A robot's head turns on a vertical shaft in two ball bearings. We need the piece that holds these bearings on the frame.

Requirements, with heights from the mounting plate's top face:
- Bearings: 40 x 52 x 7 mm, one at the bottom and one on top, with a loose spacer ring 15 mm long between their outer rings.
- Above the upper bearing, from 29 mm up, the shaft is 44 mm across and turns.
- The plate has a 49 mm hole and three M4 threads on a 69 mm circle, and supports the lower bearing's outer ring.
- The nearest neighbour on the plate is a servo, 44 mm from the axis.
- Somebody may push the head sideways with 80 N, 212 mm above the plate.
- Both bearings must line up without adjustment.
- Indoors, dry; 200 pieces a year.

Alignment decides the shape: both bearings share one straight 52 mm bore, cut in the same chucking as the lip and the mounting face. The housing is turned from 6061 aluminium.

Bearings and spacer go in from below and stack up to 7 + 15 + 7 = 29 mm. There a 3 mm lip with a 49 mm opening stops the upper outer ring and clears the 44 mm shaft by 2.5 mm. The plate closes the stack from below, so no retaining ring is needed.

The push acts 208.5 mm above the middle of the lower bearing. With the centres 22 mm apart, the upper one takes 80 x 208.5 / 22 = 758 N. Spread over a seat of 52 x 7 mm, it is about 2 MPa. A 4 mm wall, 60 mm outside, is ample.

The flange is 78 mm across and 6 mm thick, room enough for the three M4 heads, and it stays 5 mm clear of the servo.

CAD program (build123d, mm):

```python
"""Neck housing."""

import math
from build123d import *

CLEAR = {3: 3.4, 4: 4.5, 5: 5.5, 6: 6.6, 8: 9}
polar = lambda d, angles: [(d / 2 * math.cos(math.radians(a)), d / 2 * math.sin(math.radians(a))) for a in angles]
LEAD = 0.5
NECK_BEARING = (40, 52, 7, 44)  # 6808
NECK_SPACER = (49, 15)
NECK_FLANGE_D, NECK_FLANGE_T, NECK_HOUSING_D, NECK_LIP_D, NECK_LIP_T = 78, 6, 60, 49, 3
NECK_SCREWS = polar(69, (0, 120, 240))
NECK_SPAN = 2 * NECK_BEARING[2] + NECK_SPACER[1]


def drill(places, d, depth=None):
    """Holes through the sketch or part that is being built."""
    with Locations(*places):
        if depth is None:
            Circle(d / 2, mode=Mode.SUBTRACT)
        else:
            Hole(d / 2, depth)


def lathe_section(*corners):
    """Half a section from corners (diameter, z), or (diameter, z, chamfer)."""
    points = [Vector(c[0] / 2, c[1]) for c in corners]
    cut = []
    for k, (corner, p) in enumerate(zip(corners, points)):
        cut += [p + (q - p).normalized() * corner[2] for q in (points[k - 1], points[(k + 1) % len(points)])] if len(corner) > 2 else [p]
    return Plane.XZ * Face(Wire.make_polygon(cut))


bore = NECK_BEARING[1]
with BuildPart() as housing:
    revolve(lathe_section((bore, 0, LEAD), (NECK_FLANGE_D, 0, LEAD), (NECK_FLANGE_D, NECK_FLANGE_T, LEAD), (NECK_HOUSING_D, NECK_FLANGE_T),
                          (NECK_HOUSING_D, NECK_SPAN + NECK_LIP_T, LEAD), (NECK_LIP_D, NECK_SPAN + NECK_LIP_T), (NECK_LIP_D, NECK_SPAN), (bore, NECK_SPAN)), Axis.Z)
    drill(NECK_SCREWS, CLEAR[4], NECK_FLANGE_T)

result = housing.part
```
